This plate carries the wet cloth under the rear of a round robot, 175 mm in radius, and hangs below its water tank. From the robot's centre at floor level, with y forward, the tank's underside is 19 mm up, with a tongue 61 mm wide down to 13.7; two pegs, 4 mm thick and 6 long, hang at x ±70, y −102, and four nozzles end 10 mm up at x ±26 and ±78, y −95. Two finger clips, each sliding 2 mm on two ST2.2 screws at x ±12 and ±48.5, y −145, under the screws' 7 mm washers 8.7 up, are pushed outward by 3 N springs seated at x ±22.5, and a 6 × 3 mm magnet faces a sensor at x −124, y −103. The cloth, 2.7 mm thick, should be pressed 0.4 mm on the floor; 60,000 a year.

Water, a flat sole and many small seats call for one injection moulding in ABS.

The sole lies 2.3 mm above the floor, which gives the cloth its 0.4 mm of pressure. It is 292 mm wide and 2 mm thick. Ribs 3.5 mm high and a 2 mm rim wall up to 18.5 mm keep it flat, and the wall also closes the gap below the tank. At the rear it drops to 13.4 mm to pass under the tongue.

Sockets of 4.3 mm take the tank's pegs, so the clips only have to hold the plate up. Holes of 6 mm let the drops through to the cloth even if plate and nozzles are a little out of line.

The clips' screws stand in 5 mm bosses that set their sliding height, and small fins back the springs. Two recesses in the rim make room for fingers. The magnet sits in a 6.15 mm pocket, 0.1 mm below its rim.

The model, in build123d:

```python
"""Mop plate."""

from math import radians, sqrt, tan
from build123d import *

DRAFT = 0.6
WALL = 2.0
THIN = 1.8
SMALL_PILOT = 1.75
SMALL_BOSS = 5.0
SIDES = (1, -1)
BODY_R = 175
RIM_Z = 19
MAGNET_AT, MAGNET, MAGNET_Z = (-124, -103), (6, 3), 15.3  # in the mop plate, under its sensor
TANK_FRONT_Y = -76.3
TONGUE_HALF, TONGUE_Z = 30.6, 13.7
PUMP_PORTS_Y = (-88, -106)
NOZZLE_PITCH = 52
DRIP_PITCH = 3.5
NOZZLES = [(k * NOZZLE_PITCH, PUMP_PORTS_Y[0] - 2 * DRIP_PITCH) for k in (-1.5, -0.5, 0.5, 1.5)]
MOP_Z, MOP_TOP_Z, MOP_HALF, MOP_WALL_X = 2.3, 18.5, 146, 138
MOP_FLOOR_Z = MOP_Z + WALL
MOP_PEGS = [(s * 70, -102) for s in SIDES]
RECESS_X, CLIP_X, CLIP_TRAVEL = (38.5, 70.5), (46, 55.5), 2  # x of the finger recesses and of the clips' buttons in them, and the clips' travel
CLIP_Y, CLIP_SPRING_X, CLIP_SPRING_Z, CLIP_BOSS_Z = -145, (22.5, 41.5), MOP_FLOOR_Z + 2.05, 8.7  # screws, spring and hook lie in one line
CLIP_SCREWS = [(x, CLIP_Y) for x in (12, 48.5)]
ALONG_X, ALONG_Y = Plane.YZ, Plane.XZ  # sketches in (y, z) pushed to +x, and in (x, z) pushed to -y
CUT = Mode.SUBTRACT


def box(x0, x1, y0, y1, r=0):
    with BuildSketch() as s, Locations(((x0 + x1) / 2, (y0 + y1) / 2)):
        RectangleRounded(abs(x1 - x0), abs(y1 - y0), r) if r else Rectangle(abs(x1 - x0), abs(y1 - y0))
    return s.sketch


def disc(d, *places):
    with BuildSketch() as s, Locations(*(places or [(0, 0)])):
        Circle(d / 2)
    return s.sketch


def polygon(*points):
    area = sum(a[0] * b[1] - a[1] * b[0] for a, b in zip(points, points[1:] + points[:1]))
    with BuildSketch() as s:
        Polygon(*(points if area > 0 else points[::-1]), align=None)
    return s.sketch


def prism(outline, start, end, draft=DRAFT, on=Plane.XY):
    """An outline drawn from start to end, narrowing by the draft on its way."""
    solids = []
    for face in outline.faces():
        solid = Solid.extrude(face.moved(Pos(0, 0, start)), (0, 0, end - start))
        if draft:
            walls = [f for f in solid.faces() if abs(f.normal_at().Z) < 0.5]
            solid = solid.draft(walls, Plane((0, 0, start), z_dir=(0, 0, end - start)), draft)
        solids.append(solid.moved(on.location))
    return Part(solids)


def pad(outline, start, end, draft=DRAFT, on=Plane.XY, mode=Mode.ADD):
    add(prism(outline, start, end, draft, on), mode=mode)


def pocket(outline, mouth, floor, draft=DRAFT, on=Plane.XY):
    pad(outline, mouth, floor, draft, on, CUT)


def turned(*profile, at=(0, 0), on=Plane.XY):
    """A profile of (radius, height) revolved about an upright through at."""
    solid = Solid.revolve(polygon(*profile).face().moved(Plane.XZ.location), 360, Axis.Z)
    return solid.moved(on.location * Pos(*at))


def pilots(d, places, mouth, floor, on=Plane.XY, draft=DRAFT):
    """Cored holes for screws, with a lead-in; d holds halfway down."""
    way, taper = 1 if floor > mouth else -1, (abs(floor - mouth) - 0.4) / 2 * tan(radians(draft))
    add([turned((0, mouth), (d / 2 + taper + 0.25, mouth), (d / 2 + taper, mouth + way * 0.4), (d / 2 - taper, floor), (0, floor), at=p, on=on) for p in places], mode=CUT)


def holes(d, places, start, end, on=Plane.XY):
    pocket(disc(d, *places), start, end, 0, on)


def both(shape):
    return [shape, shape.mirror(Plane.YZ)]


def mop_outline(inset=0):
    with BuildSketch() as s:
        add(disc(2 * (BODY_R - inset)) & box(-MOP_HALF + inset, MOP_HALF - inset, -200, TANK_FRONT_Y - inset * 0.2))
        fillet(s.vertices().group_by(Axis.Y)[-1], 12)
        fillet(s.vertices().filter_by(lambda v: abs(abs(v.X) - MOP_HALF + inset) < 0.01).group_by(Axis.Y)[0], 8)
    return s.sketch


def wall(inset):
    recesses = [box(s * (RECESS_X[0] - 2 - inset), s * (RECESS_X[1] + inset), -200, -153 + inset) for s in SIDES]
    return (disc(2 * (BODY_R - 0.15 - inset)) & box(-MOP_WALL_X + inset, MOP_WALL_X - inset, -200, -96 + 2 * inset)) - recesses

screws, seat = [(s * x, y) for s in SIDES for x, y in CLIP_SCREWS], CLIP_SPRING_X[0]
with BuildPart() as p:
    pad(mop_outline(), MOP_Z, MOP_FLOOR_Z, 0)
    pad(wall(0) - wall(THIN + 0.2), MOP_FLOOR_Z, MOP_TOP_Z)
    add(both(prism(polygon((-108, MOP_TOP_Z), (-90, MOP_TOP_Z - 4.5), (-90, 25), (-108, 25)), MOP_WALL_X - 8, MOP_HALF, 0, ALONG_X)), mode=CUT)  # the wall's ends slope down
    screen = (disc(2 * BODY_R - 5) - disc(2 * BODY_R - 8.4)) & box(RECESS_X[0] - 2.5, CLIP_X[0] - CLIP_TRAVEL - 0.05, -200, 0)
    add(both(prism(screen, MOP_FLOOR_Z, MOP_TOP_Z - 0.4)))
    add(both(prism((disc(2 * BODY_R - 0.3) - disc(2 * BODY_R - 7)) & box(RECESS_X[0] - 3, RECESS_X[0], -200, 0), MOP_FLOOR_Z, MOP_TOP_Z)))
    pocket(box(-TONGUE_HALF - 0.5, TONGUE_HALF + 0.5, -200, -160), MOP_TOP_Z, TONGUE_Z - 0.3)
    add(both(prism(box(CLIP_X[0] - CLIP_TRAVEL - 0.3, CLIP_X[1] + 0.3, -155, -149), MOP_TOP_Z, MOP_FLOOR_Z)), mode=CUT)
    # Ribs, sockets for the tank's pegs and the magnet, and bosses and spring seats for the clips
    ribs = [box(-128, 128, -112.6, -111.4), box(-108, 108, -131.6, -130.4)] + [box(x - 0.6, x + 0.6, -sqrt(173.5**2 - x**2), -94) for x in (-95, -22, 22, 95)]
    pad(Sketch() + ribs - box(-30, 30, CLIP_Y - 6, CLIP_Y + 6), MOP_FLOOR_Z, MOP_FLOOR_Z + 3.5)
    pad(disc(7.4, *MOP_PEGS), MOP_FLOOR_Z, RIM_Z)
    pocket(disc(4.3, *MOP_PEGS), RIM_Z, MOP_FLOOR_Z)
    pad(disc(SMALL_BOSS, *screws), MOP_FLOOR_Z, CLIP_BOSS_Z)
    pilots(SMALL_PILOT, screws, CLIP_BOSS_Z, MOP_Z)
    fin = polygon((seat - 1.6, MOP_FLOOR_Z), (seat, MOP_FLOOR_Z), (seat, CLIP_SPRING_Z + 0.6), (seat - 1.1, CLIP_SPRING_Z + 2), (seat - 1.5, CLIP_SPRING_Z + 2))
    add(both(prism(fin, -CLIP_Y - 3, -CLIP_Y + 3, 0, ALONG_Y) & prism(box(0, 50, CLIP_Y - 2, CLIP_Y + 2), MOP_FLOOR_Z, 20)))
    pad(disc(MAGNET[0] + 3.4, MAGNET_AT), MOP_FLOOR_Z, MOP_TOP_Z - 0.1)
    pocket(disc(MAGNET[0] + 0.15, MAGNET_AT), MOP_TOP_Z, MAGNET_Z)
    pocket(disc(MAGNET[0] - 1, MAGNET_AT), MAGNET_Z, MOP_FLOOR_Z)
    holes(6, NOZZLES, MOP_Z, MOP_FLOOR_Z)

result = p.part
```
